It keeps a pressurised stem from being pushed out of a rotary pipe joint. Heights count from the shoulder on which this part seats.

- It screws onto a turning housing, 40 mm outside, with a male M36 x 1 thread 7 mm long. The thread takes threadlocker, as nothing else keeps the cap from working loose.
- Inside it lies a needle thrust bearing with its washers: 20 mm bore, 35 mm outside, 5.75 mm thick. The bearing's inner face is at 8.75 mm.
- The still stem, 19.95 mm in diameter, passes through. Its collar, 28 mm across, begins at 17.5 mm and must not be touched.
- The bearing pushes outward with 2.5 kN in use, and 3.8 kN when the joint is tested.
- Outside diameter at most 41 mm. Water splashes it, and it must come off for service.
- 2,000 a year.

Between the bearing, which ends at 14.5 mm, and the stem's collar there are only 3 mm. The end wall takes 2.5 mm of that and leaves a 0.5 mm running gap.

The needles press about 3.5 mm inside the side wall, whose circumference is 110 mm. At 2.5 kN this bends the end wall by 80 N mm per millimetre, or about 77 MPa, and about 116 MPa under test. 303 yields at about 200 MPa, so free-cutting bar will do.

One bore of 35.1 mm serves twice: it is the core size for the M36 x 1 thread and the seat for the 35 mm bearing. The thread runs 8 mm deep, 1 mm more than the spigot, so the cap seats on the shoulder and not on the thread's end.

The stem's hole is 20.5 mm. Two flats, 38 mm across, let a spanner undo the cap and still leave 1.4 mm of wall. It is turned, milled and passivated.

The model, in OpenSCAD:

```openscad
// Swivel cap. It holds the greased needle bearing that takes the pressure's push on the stem, 2.5 kN.
// The shoulder on which it seats is at z = 13, so heights here are 13 mm more than the brief's.

$fn = 96;

HOUSING_D = 40;
HOUSING_L = 13;
CAP_TO = 30;
HOUSING_AF = 38;
FLATS_L = 6;
SPIGOT_D = 36;
SPIGOT_L = 7;
CAP_BORE = 35.1;
CAP_WALL = 2.5;
STEM_HOLE = 20.5;
CHAMFER = 1;
EPS = 0.01;

// What the mill takes off two sides, down from a height.
module spanner_flats(flats, top) {
    for (side = [-1, 1])
        translate([side * (flats + 10) / 2 - 5, -HOUSING_D / 2, top - FLATS_L])
            cube([10, HOUSING_D, FLATS_L + EPS]);
}

module blank() {
    rotate_extrude()
        polygon([
            [0, HOUSING_L],
            [HOUSING_D / 2, HOUSING_L],
            [HOUSING_D / 2, CAP_TO - CHAMFER],
            [HOUSING_D / 2 - CHAMFER, CAP_TO],
            [0, CAP_TO]
        ]);
}

difference() {
    blank();
    translate([0, 0, HOUSING_L - EPS]) {
        cylinder(d = SPIGOT_D, h = SPIGOT_L + 1 + EPS);
        cylinder(d = CAP_BORE, h = CAP_TO - HOUSING_L - CAP_WALL + EPS);
        cylinder(d = STEM_HOLE, h = CAP_TO - HOUSING_L + 2 * EPS);
    }
    spanner_flats(HOUSING_AF, CAP_TO);
}
```
